- A robot's waist must turn ±243° and then stop. This part lies loose between a pin that turns with the arm and a post that stands still, and passes the blow from one to the other.
- Datum: the waist axis and the housing's floor.
- Turning pin: 10 mm across, at radius 53, hanging down to 10.8 above the floor.
- Fixed post: 10 mm across, at radius 53, standing 6.5 above the floor.
- The part carries two urethane buffers for the post to meet. Each is a slot shape 9.6 wide and 6.2 high, bent over 38° between the centres of its ends, with a 5.2 mm peg, 2.6 long, on top.
- Room: radius 47.5 to 61, height 16.5. The arm's turntable turns just above.
- Peak torque 82 N m. Greased, closed in.
- 1,500 a year.

One pin and one post stop each other before a full turn, so I share the 243° between two tracks: 161° for the turning pin above, 82° for the post below.

The ring is turned from C45 steel to 96 x 121.4 mm and 16 high, which leaves 0.5 mm under the turntable. A 12 mm cutter then mills both tracks. The upper one is 6 deep and leaves a dog for the pin; the lower one is 7 deep and clears the post by 0.5 mm. Its ends back up the buffers, whose pegs press into two 5 mm holes.

Where the tracks overlap, only a 3 mm web is left. I keep a 2.2 mm rim of full height outside it, which stiffens the ring and lets the turntable hold it down. The pin pushes with 82 / 0.053 = 1.55 kN. At a peg hole, web and rim together leave about 52 mm², so that averages 30 MPa, bending not counted. Blackening keeps rust off without building up.

The part in CadQuery (millimetres):

```python
"""Stop ring."""

import math
import cadquery as cq

LEAD_IN = 0.4  # chamfer on seats and shaft ends
SIZE_20_OUT = 19
OUTPUT_PILOT = 2.5  # how far an output reaches into the link that it carries


def polar(r, degrees, centre=(0, 0)):
    return centre[0] + r * math.cos(math.radians(degrees)), centre[1] + r * math.sin(math.radians(degrees))


STOP_R, STOP_PIN, STOP_FREE, STOP_SWING = 53, 10, 161, 82
RING_IN, RING_ROOM, RING_TRACK, RING_NOTCH, TRACK_CUTTER = 48, 61, 6, 7, 12
BUFFER_SIZE = (9.6, 6.2)
BUFFER_ARC = 38
BUFFER_PEG = 5


def notched(level, r, middle, half, d, depth):
    """The track of a cutter that runs round the z axis, `half` degrees to each side of `middle`."""
    first, last = middle - half, middle + half
    inner, outer = r - d / 2, r + d / 2
    return (
        cq.Workplane("XY", origin=(0, 0, level))
        .moveTo(*polar(outer, first))
        .threePointArc(polar(outer, middle), polar(outer, last))
        .threePointArc(polar(d / 2, last + 90, polar(r, last)), polar(inner, last))
        .threePointArc(polar(inner, middle), polar(inner, first))
        .threePointArc(polar(d / 2, first - 90, polar(r, first)), polar(outer, first))
        .close()
        .extrude(depth)
    )


BUFFER_AT = STOP_SWING + 2 * math.degrees(math.asin((STOP_PIN + BUFFER_SIZE[0]) / 4 / STOP_R)) + BUFFER_ARC / 2

STOP_HIGH, TRACK_R = SIZE_20_OUT - OUTPUT_PILOT - 0.5, STOP_R - 0.5

ring = (
    cq.Workplane("XY")
    .circle(RING_ROOM - 0.3)
    .circle(RING_IN)
    .extrude(STOP_HIGH)
    .faces("|Z")
    .edges()
    .chamfer(LEAD_IN)
)

# track of the turntable's pin
track = notched(STOP_HIGH, TRACK_R, 0, STOP_FREE - 0.9, TRACK_CUTTER, -RING_TRACK)

# notch for the housing's pin and the buffers
notch = notched(0, TRACK_R, 180, BUFFER_AT + BUFFER_ARC / 2 - 1.1, TRACK_CUTTER, RING_NOTCH)

# pegs of the buffers, drilled through into the track
pegs = (
    cq.Workplane("XY", origin=(0, 0, RING_NOTCH))
    .pushPoints([polar(STOP_R, 180 + s * BUFFER_AT) for s in (-1, 1)])
    .circle(BUFFER_PEG / 2)
    .extrude(4)
)

result = ring.cut(track).cut(notch).cut(pegs)
```
